We need the wall round the drive end of a driverless pallet stacker, 300 a year. It closes the wheel bay and helps to carry the drive.

Datum: x from the truck's middle, y back from the bumper's nose, z from the floor.

- Outer outline, shared with the hood: flat front at y = 60 to x = ±225, then facets at 24 degrees to sides at x = ±395.
- It stands on a plate at z = 75. The hood starts at 278. A bulkhead's rear face is at y = 438.
- A horizontal plate at z = 253 to 273 is welded inside. Wheel and castors push it up with 11 kN at y = 260.
- A charging housing is screwed to the front at x = ±123, z = 117 and 256. Its leads pass behind it, at z = 110 and 146.
- The wheel's screws, on a 76 mm circle round x = 0, z = 115, must be reachable from the front.
- A scanner's lead needs a 14 mm grommet hole in the left facet, 128 from the front crease, z = 130.

Indoor use, hard knocks, some wet cleaning.

One strip, 202 high, makes the whole wall: it is laser-cut from 6 mm S235, and its four corners are rolled to an inside radius of 50. That leaves no vertical seam where other trucks hit it. The top ends at 277, 1 mm under the hood.

Each side works as a web from the bulkhead. Half of 11 kN at 178 mm gives 0.98 kN m; over 6 x 202² / 6 = 40,800 mm³ that is 24 MPa. So knocks and welding set the thickness, not the wheel's load, and plain S235 is enough.

The front window is 170 wide and reaches up to z = 200. It clears the circle of wheel screws and lets both charging leads through. A lower opening, 300 wide, ends at 86. Four M6 threads in the wall take the housing, so no nuts are needed behind it.

A drain slit 5 high runs round each front crease at the foot. The wall is coated after welding.

The model, in CadQuery:

```python
"""Skirt."""

import math
import cadquery as cq

NOSE_Y, CREASE_X, FACET, SKIRT_X = 60, 225, 24, 395  # flat nose, then a facet at 24 degrees to each side
SKIRT_T, SKIRT_R, SKIRT_TOP, DRAIN_X, DRAIN_ALONG, DRAIN_H = 6, 50, 277, 184, 27, 5
BASE_TOP = 75
BULK_Y = 430
BULK_T = 8
CHARGE_LOW = 86
LOW_LEAD = (128, 130)


def sin(degrees):
    return math.sin(math.radians(degrees))


def cos(degrees):
    return math.cos(math.radians(degrees))


def tan(degrees):
    return math.tan(math.radians(degrees))


BULK_REAR = BULK_Y + BULK_T
CHARGE_HOLES = [(u, v) for u in (123, -123) for v in (117, 256)]


def both(half):
    """The right half's corners, then their mirror images."""
    return half + [(-x, y) for x, y in half[::-1]]


def window(width, low, high, radius):
    """A round-cornered cutter through the flat nose."""
    return (
        cq.Workplane("XY")
        .box(width, 20, high - low)
        .edges("|Y")
        .fillet(radius)
        .translate((0, NOSE_Y, (low + high) / 2))
    )


def nose(inset, rear):
    """The right half of the skirt's plan, this far inside its outer face."""
    crease, side = CREASE_X - inset * tan(FACET / 2), SKIRT_X - inset
    return [(crease, NOSE_Y + inset), (side, NOSE_Y + inset + (side - crease) * tan(FACET)), (side, rear)]


def filled(inset):
    """The skirt's plan as a solid block, this far inside its outer face."""
    return (
        cq.Workplane("XY", origin=(0, 0, BASE_TOP))
        .polyline(both(nose(inset, BULK_REAR)))
        .close()
        .extrude(SKIRT_TOP - BASE_TOP)
        .edges("|Z and (not >Y)")
        .fillet(SKIRT_R + SKIRT_T - inset)
    )


# x along the facet, y up, normal into it
LEFT_FACET = cq.Plane(origin=(-CREASE_X, NOSE_Y, 0), xDir=(-cos(FACET), sin(FACET), 0), normal=(sin(FACET), cos(FACET), 0))

skirt = filled(0).cut(filled(SKIRT_T))
skirt = skirt.cut(window(300, BASE_TOP - 10, CHARGE_LOW, 4))
skirt = skirt.cut(window(170, BASE_TOP, 200, 10))  # way for the charging leads, and to the wheel's screws when it is steered across

# a drain slit round each crease
x, y = CREASE_X + DRAIN_ALONG * cos(FACET), NOSE_Y + DRAIN_ALONG * sin(FACET)
slit = (
    cq.Workplane("XY", origin=(0, 0, BASE_TOP))
    .polyline([
        (DRAIN_X, NOSE_Y - 10),
        *[(x + out * sin(FACET), y - out * cos(FACET)) for out in (10, -20)],
        (DRAIN_X, NOSE_Y + 20),
    ])
    .close()
    .extrude(DRAIN_H)
)
skirt = skirt.cut(slit).cut(slit.mirror("YZ"))

charge_holes = cq.Workplane("XZ", origin=(0, NOSE_Y + 10, 0)).pushPoints(CHARGE_HOLES).circle(6 / 2).extrude(11)
lead_hole = cq.Workplane(LEFT_FACET).workplane(offset=-1).pushPoints([LOW_LEAD]).circle(14 / 2).extrude(11)  # scanner's lead

result = skirt.cut(charge_holes).cut(lead_hole)
```
